- Drives the rubber track on one side of a palm-sized tank, from the end of a half shaft.
- Datum: the middle plane of the track, measured along the shaft.
- Shaft: 1.5 mm steel, with a knurled end that stops 2.3 mm outside the datum.
- A fixed bearing nose, radius 1.4 mm, ends 4.0 mm inside the datum. Nothing else stops the shaft from moving inward, and it needs 0.1 to 0.2 mm of float that way.
- Track: 7 mm wide. Its inner lugs are 0.9 mm high, 1.8 mm wide across the track, 1.3 mm long at the root and 0.8 mm at the tip. They follow each other at about 3.3 mm on a pitch line 0.7 mm above their roots.
- One turn should move the track about 26 mm.
- Torque: 7.4 mN m running at 293 rpm, 15 mN m stalled.
- Indoors, with dust and fluff.
- Needed: 4,000 a year.

26 mm a turn at 3.3 mm a lug makes eight pockets. With the pitch line at 4.2 mm, the rim's radius is 3.5 mm.

The piece is moulded in ABS. The pockets open toward the hull, so one core forms them together with the bore, and no slides are needed. They end at a shoulder 1.1 mm outside the track's middle, which leaves a lug 0.2 mm of side play there. They are 0.15 mm deeper than the lugs and 0.2 mm longer at the floor, to let the lugs in and out.

The hub is pressed on the knurl until the shaft's end meets the blind bore's floor. That sets its place, 0.15 mm from the bearing nose, so the hub's face limits the shaft's inward float. A 1.2 mm cap closes the bore and takes the gate on the axis. It lies 0.3 mm below the outer rim, in a dish, so a gate stub of up to 0.3 mm doesn't stand out past the rim. The dish also keeps the walls even.

The part in FreeCAD (millimetres):

```python
"""Sprocket. A drum with pockets for the track's lugs, open toward the hull. The origin lies under the lugs."""

import FreeCAD as App
import Part
from FreeCAD import Vector
from math import radians, sin, tan

RIB_DRAFT = 0.6
CORNER_R = 0.3  # inside corners of the dish
TRACK_X = 16.4
LUG_H = 0.9
LUG_W = 1.8
LUG_ROOT = 1.3
LUG_TIP = 0.8
WHEEL_IN = 13
WHEEL_OUT = 20.2
HUB_R = 1.9
WHEEL_WALL = 1
GROOVE_W = LUG_W + 0.4
SPROCKET_R, SPROCKET_TEETH = 3.5, 8
SPROCKET_CAP = 1.2  # over the shaft's end; it lies 0.3 under the rim, and takes the gate's stub
SHAFT_FLOAT = 0.15
PRESS = 0.02
SHAFT_D = 1.5
SHAFT_OUT = 18.7
BEARING_NOSE_X = 12.4


def face_on(points, rounded=(), radius=CORNER_R):
    """A polygon, with some of its corners rounded."""
    edges, last = [], points[-1]
    for i, corner in enumerate(points):
        if any(corner.distanceToPoint(at) < 0.001 for at in rounded):
            back = (points[i - 1] - corner).normalize()
            ahead = (points[(i + 1) % len(points)] - corner).normalize()
            half = back.getAngle(ahead) / 2
            start = corner + back * (radius / tan(half))
            end = corner + ahead * (radius / tan(half))
            middle = corner + (back + ahead).normalize() * (radius / sin(half) - radius)
            edges.append(Part.LineSegment(last, start).toShape())
            edges.append(Part.Arc(start, middle, end).toShape())
            last = end
        else:
            edges.append(Part.LineSegment(last, corner).toShape())
            last = corner
    return Part.Face(Part.Wire(edges))


def turned(profile, rounded=()):
    """An (r, z) outline revolved about z, with some of its corners rounded."""
    face = face_on([Vector(r, 0, z) for r, z in profile], [Vector(r, 0, z) for r, z in rounded])
    return face.revolve(Vector(0, 0, 0), Vector(0, 0, 1), 360)


inner, outer, shoulder = WHEEL_IN - TRACK_X, WHEEL_OUT - TRACK_X, GROOVE_W / 2
hub, bore, floor = BEARING_NOSE_X + SHAFT_FLOAT - TRACK_X, (SHAFT_D - PRESS) / 2, SHAFT_OUT - TRACK_X
root, less = SPROCKET_R - LUG_H - 0.15, (shoulder - inner) * tan(radians(RIB_DRAFT))


def pocket(more, z):
    points = [Vector(root - more, -LUG_TIP / 2 - 0.1 - more, z), Vector(SPROCKET_R + 0.1, -LUG_ROOT / 2 - 0.25 - more, z),
              Vector(SPROCKET_R + 0.1, LUG_ROOT / 2 + 0.25 + more, z), Vector(root - more, LUG_TIP / 2 + 0.1 + more, z)]
    return Part.makePolygon(points + points[:1])


one_pocket = Part.makeLoft([pocket(0, shoulder), pocket(less, inner)], True, True)
dish, web, cap = SPROCKET_R - WHEEL_WALL, shoulder + WHEEL_WALL + 0.3, floor + SPROCKET_CAP
sprocket = turned([(bore + 0.2, hub), (HUB_R, hub), (HUB_R, inner), (SPROCKET_R - less, inner), (SPROCKET_R, shoulder), (SPROCKET_R, outer - 0.3),
                   (SPROCKET_R - 0.3, outer), (dish + 0.1, outer), (dish - 0.1, web), (1.4, web), (1.2, cap), (0, cap), (0, floor), (bore, floor), (bore, hub + 0.3)],
                  rounded=[(dish - 0.1, web), (1.4, web)])
for i in range(SPROCKET_TEETH):
    sprocket = sprocket.cut(one_pocket.rotated(Vector(0, 0, 0), Vector(0, 0, 1), i * 360 / SPROCKET_TEETH))

result = sprocket
Part.show(result)
```
